- Keeps a toothed belt from wandering off the side of a linear slide's return pulley; one ring at each end of the pulley.
- Pulley: 46.6 mm across its teeth. The ring sits on a 39.96 mm spigot, 1.5 mm long, and the pulley's own lip is then rolled over it out to 41.6 mm diameter.
- Belt: 40 mm wide on a 42 mm face, its back 25.0 mm from the axis. It may drift against the ring at 1.2 m/s.
- Nothing may reach beyond 28.7 mm from the axis, where the carriage can come.
- Side load from tracking only; indoors, dry.
- 1,200 a year.

The ring has to stand above the belt's back at 25.0 mm radius and stay inside 28.7. An outside diameter of 53 mm gives 26.5 mm: 1.5 mm above the belt and 2.2 mm inside the limit.

The belt's side is flat out to 23.5 mm radius, just past the tips of the teeth. From there it slopes back 0.6 mm to the rim, so a drifting belt edge meets a slope and not a sharp corner. The rim keeps 0.9 mm of thickness.

The 40 mm bore slips over the spigot with 0.04 mm of play. The ring is 1.5 mm thick, flush with the spigot's end, so the rolled lip closes directly on it.

Side loads are light, so 6061-T6 is enough. The ring is turned, tumbled to remove burrs that could cut the belt, and anodised against rubbing. Turning avoids a press tool for 1,200 rings.

CAD program (CadQuery, mm):

```python
"""Idler flange."""

import cadquery as cq

FLANGE_T = 1.5
FLANGE_RIM = 0.9
FLANGE_FLARE = 3
IDLER_FLANGE_D = 53
IDLER_SPIGOT = 40


def flange_profile(bore, outside):
    """The belt's side lies on z = 0 and flares toward the rim."""
    return [(bore / 2, 0), (outside / 2 - FLANGE_FLARE, 0), (outside / 2, FLANGE_T - FLANGE_RIM), (outside / 2, FLANGE_T), (bore / 2, FLANGE_T)]


profile = flange_profile(IDLER_SPIGOT, IDLER_FLANGE_D)

result = (
    cq.Workplane("XZ")
    .polyline(profile)
    .close()
    .revolve(360, (0, 0, 0), (0, 1, 0))
)
```
